An electrical control box in a shore cart is a folded shell of 2 mm steel, open at one side. This part closes that side and brings in every cable. Datum: the lower corner at the box's mouth, with depth inward and height up.

- The shell is 170 deep and 605 high over its outsides.
- A rim for the cover takes up the first 46 mm of depth.
- Two power cords need M40 x 1.5 glands, whose nuts are 46 across flats. Both serve devices from below.
- Eight thin cords need M16 x 1.5 glands, with nuts 19 across flats.
- Devices stand close to this wall at heights 213 to 367 and 401 to 559. Nuts must stay reachable from the mouth.
- It is inside the cart's vented cabinet, with some oil mist, and painted with the shell.
- 40 a year.

Where can a spanner still get in once the devices are fitted? That question places every hole. The free bands are below 213, between 367 and 401, and above 559 mm.

The plate itself is 2 mm DC01, like the shell that it is welded to, laser cut to 170 x 605 with 3 mm corners.

The M40 holes, 40.4 mm, go low at heights 50 and 120 and 130 deep. Their nuts are 53 mm over the corners, so 70 mm of pitch leaves 17 between them.

The M16 holes, 16.3 mm, stand in rows at 180, 388 and 575: two, three and three. A nut is 22 mm over its corners, so the row at 388 just fits its 34 mm band. The holes are 26 mm apart, at depths of 100, 126 and 152, which keeps all nuts well behind the rim and clear of the back wall.

CAD program (CadQuery, mm):

```python
"""Gland plate."""

import cadquery as cq

THIN = 2
CART_TOP = 1378
TUBE = 40
MID_RAIL_Z = 693
CONTROL_DEPTH = 170
POWER_GLANDS, SIGNAL_GLANDS = [(-130, 50), (-130, 120)], [(x, z) for z in (575, 388, 180) for x in (-152, -126, -100)][:-1]
CONTROL_H = CART_TOP - 2 * TUBE - MID_RAIL_Z

result = (
    cq.Workplane("XY")
    .center(-CONTROL_DEPTH / 2, CONTROL_H / 2)
    .rect(CONTROL_DEPTH, CONTROL_H)
    .extrude(THIN)
    .edges("|Z")
    .fillet(3)
    .faces(">Z")
    .workplane(origin=(0, 0, 0))
    .pushPoints(POWER_GLANDS)
    .hole(40.4)
    .faces(">Z")
    .workplane(origin=(0, 0, 0))
    .pushPoints(SIGNAL_GLANDS)
    .hole(16.3)
)
```
